The front bearing of a servo motor must not move in its flange when the shaft is pushed inward. This part holds its outer ring from behind. Take the ring's rear face as zero, rearward positive.

- Bearing ring: 35 outside; its flat land starts at 30.4, and the shield inside that is sunk by 0.4.
- Thrust: 100 N, rearward.
- Flange: face at −0.25, with a rim of 48.3 bore round it.
- Three M3 x 16 screws come from the front on a 40 circle, 120° apart, one at the top. Their heads bear at −12.8. They are tightened in the open, before the flange meets the shaft.
- A 3 mm dowel at radius 21, at the bottom, stands out to 2.75.
- A shaft collar, 24 across, turns from 1 mm on; the rotor's end turns at 4.5 mm.
- Yearly need: 500.

An M3 nut, 2.4 high, behind a 3 mm plate would reach 5.4 mm, 0.9 into the turning rotor, so the plate carries the threads itself. Three millimetres of S355 give six turns of M3, ample for 33 N of thrust a screw and for tightening. The screw tips end at 3.2 mm, which leaves 1.3 to the rotor.

It is a flat ring, 48 outside, so the flange's rim centres it with 0.15 to spare. The 26 bore clears the turning collar by 1 mm and still covers the bearing's whole land. A 3.2 hole drops over the dowel and lines up the threads with screws that come in blind.

Laser cutting makes the outline without a tool. The holes are drilled and tapped in a jig, and the plate is tumbled and zinc plated.

The part in CadQuery (millimetres):

```python
"""Retaining plate."""

import math
import cadquery as cq

M3 = (3, 2.5)
RETAINER_PCD, RETAINER_ANGLES = 40, [90, 210, 330]
RETAINER_D, RETAINER_BORE, RETAINER_T = 48, 26, 3
PIN_R = 21
PIN_ANGLE = 270
PIN_CLEAR = 3.2


def polar(r, angle):
    return r * math.cos(math.radians(angle)), r * math.sin(math.radians(angle))


def on_circle(pcd, angles):
    return [polar(pcd / 2, angle) for angle in angles]


plate = (
    cq.Workplane("XY")
    .circle(RETAINER_D / 2)
    .circle(RETAINER_BORE / 2)
    .extrude(RETAINER_T)
    .faces(">Z")
    .workplane(origin=(0, 0, 0))
    .pushPoints(on_circle(RETAINER_PCD, RETAINER_ANGLES))
    .hole(M3[0])
    .faces(">Z")
    .workplane(origin=(0, 0, 0))
    .pushPoints([polar(PIN_R, PIN_ANGLE)])
    .hole(PIN_CLEAR)
)

result = plate
```
